In a robot's elbow, a round partition keeps gear grease out of the cable space. The joint between the partition and its housing needs a seal.

- The housing has a flat shoulder between a 146 mm gear chamber and a 166 mm bore, all on one axis.
- The partition's flange is 165.8 mm across and flat.
- Six M4 screws on a 156 mm circle, 60° apart, pull the flange toward the shoulder. They pass through the joint.
- When tight, the flange must stand 0.8 mm from the shoulder.
- Grease on one side, cables on the other; no pressure beyond that of greasing.
- The joint is static and is opened only for repair.
- 3,000 a year.

The seal has to fill a 0.8 mm gap and resist grease, so I use nitrile rubber sheet. A 1 mm sheet is squeezed by 20%, enough to follow the machined faces.

The shape is a flat ring, cut in one stroke on a steel-rule die. The outside is 165 mm, 1 mm less than the housing's bore, so it drops in without buckling. The inside is 146 mm, flush with the gear chamber, which uses the whole shoulder and leaves no rubber hanging into the gears.

The six holes are 4.2 mm, close round the M4 screws, to keep as much rubber beside them as possible. This leaves 2.9 mm of rubber inside each hole and 2.4 mm outside. The inner strip matters most, because it keeps grease from reaching the screw holes.

CAD program (FreeCAD, mm):

```python
"""Partition gasket."""

import math
import FreeCAD as App
import Part
from FreeCAD import Vector


def ring_of(count, diameter, start=0.0, centre=(0, 0)):
    return [polar(diameter / 2, start + 360 * k / count, centre) for k in range(count)]


def polar(radius, angle, centre=(0, 0)):
    return centre[0] + radius * math.cos(math.radians(angle)), centre[1] + radius * math.sin(math.radians(angle))


GASKET = 1
J4_CHAMBER = 146
CABLE_ROOM = 166
PARTITION_SCREWS = ring_of(6, 156, 30)

piece = Part.makeCylinder((CABLE_ROOM - 1) / 2, GASKET)
holes = [Part.makeCylinder(4.2 / 2, GASKET, Vector(x, y, 0)) for x, y in PARTITION_SCREWS]
holes.append(Part.makeCylinder(J4_CHAMBER / 2, GASKET))

result = piece.cut(holes)
Part.show(result)
```
